- Carries two control units in a cabinet's base.
- Datum: centreline x = 0; cabinet front y = 0; rail tops z = 0.
- Rails to rest on: y = 200 to 250 and 625 to 675. The rear one has M5 threads at x = ±380, y = 650.
- The front sill's back face is y = 50. M8 bolts pass it at x = ±398, z = −25.
- Drive unit, 16 kg: M5 holes 454 x 270 mm about (−130, 400).
- Generator, 5.5 kg: M5 holes 184 x 270 mm about (250, 440).
- A 12 kg hood, 840 x 580 mm, stands on top, from y = 110 to 690. Two upright lugs, 30 x 6 mm in section, hold it: they are welded to the shelf at x = ±380, their front faces at y = 111.5.
- Hoses limit it to y = 705 and x = ±455.
- It goes in from the front, over the sill, and must come out again.
- Damp, with some splashes. 25 a year.

The rails already support the load, so a 2 mm stainless 304 sheet is enough. Between them 375 mm are free. Both units and the hood's share, about 290 N spread over this span, bend a strip 860 mm wide by about 1.8 mm at 24 MPa.

It measures 860 x 650 mm: wide enough for the hood, and ending at y = 700, clear of the hose. Both long edges are folded down. The front fold, 42 mm, hangs behind the sill and takes the M8 bolts in 9 mm holes, with 10.5 mm of metal below them. The rear fold, 30 mm, stiffens the free edge behind the rail. The sides stay flat, so the shelf drops on the rails from above.

Laser cutting places all unit and rail holes in one setting, and two straight bends shape it without tooling of its own. The hood's two lugs are then welded on.

The part in OpenSCAD (millimetres):

```openscad
// Shelf, drawn upside down about its middle: x is the brief's, y is 375 less the brief's y,
// and z runs down from the top face, which lies 2 above the rails.

$fn = 96;

TUBE = 50;
SKIN = 2;
SHELF_RAIL_Y = 650;
SHELF_BOLT_X = 398;
SHELF_W = 860;
SHELF_END = 700;
UNIT_PITCH = 270;
CONTROLLER = [430, 425, 174];
CONTROLLER_AT = [-130, 400];
GENERATOR = [160, 340, 220];
GENERATOR_AT = [250, 440];

SHELF_SCREW_X = [-380, 380];
SHELF_Y = (TUBE + SHELF_END) / 2;
SHELF_H = SHELF_END - TUBE;
BACK_FOLD = 42;   // at +y
FRONT_FOLD = 30;  // at -y
eps = 0.01;

function corners(w, h, at) =
    [for (a = [-1, 1], b = [-1, 1]) at + [a * w / 2, b * h / 2]];

UNIT_SCREWS = concat(
    corners(CONTROLLER[0] + 24, UNIT_PITCH, CONTROLLER_AT),
    corners(GENERATOR[0] + 24, UNIT_PITCH, GENERATOR_AT)
);

// Section of a fold, from where its bend begins; the inner bend radius is one thickness.
module fold(height, t = SKIN) {
    intersection() {
        translate([0, 2 * t])
            difference() {
                circle(2 * t);
                circle(t);
            }
        square(2 * t);
    }
    translate([t, 2 * t])
        square([t, height - 2 * t]);
}

module section() {
    start = SHELF_H / 2 - 2 * SKIN;
    translate([-start, 0])
        square([2 * start, SKIN]);
    translate([start, 0])
        fold(BACK_FOLD);
    mirror([1, 0])
        translate([start, 0])
            fold(FRONT_FOLD);
}

// Holes through the flat face, at the brief's x and y
module face_holes(spots, d) {
    for (p = spots)
        translate([p[0], SHELF_Y - p[1], -eps])
            cylinder(d = d, h = SKIN + 2 * eps);
}

difference() {
    rotate([90, 0, 90])
        linear_extrude(SHELF_W, center = true)
            section();

    face_holes(UNIT_SCREWS, 5.5);
    face_holes([for (x = SHELF_SCREW_X) [x, SHELF_RAIL_Y]], 6);

    // bolt holes in the back fold
    for (s = [-1, 1])
        translate([s * SHELF_BOLT_X, SHELF_H / 2 - SKIN / 2, TUBE / 2 + SKIN])
            rotate([90, 0, 0])
                cylinder(d = 9, h = 2 * SKIN, center = true);
}
```
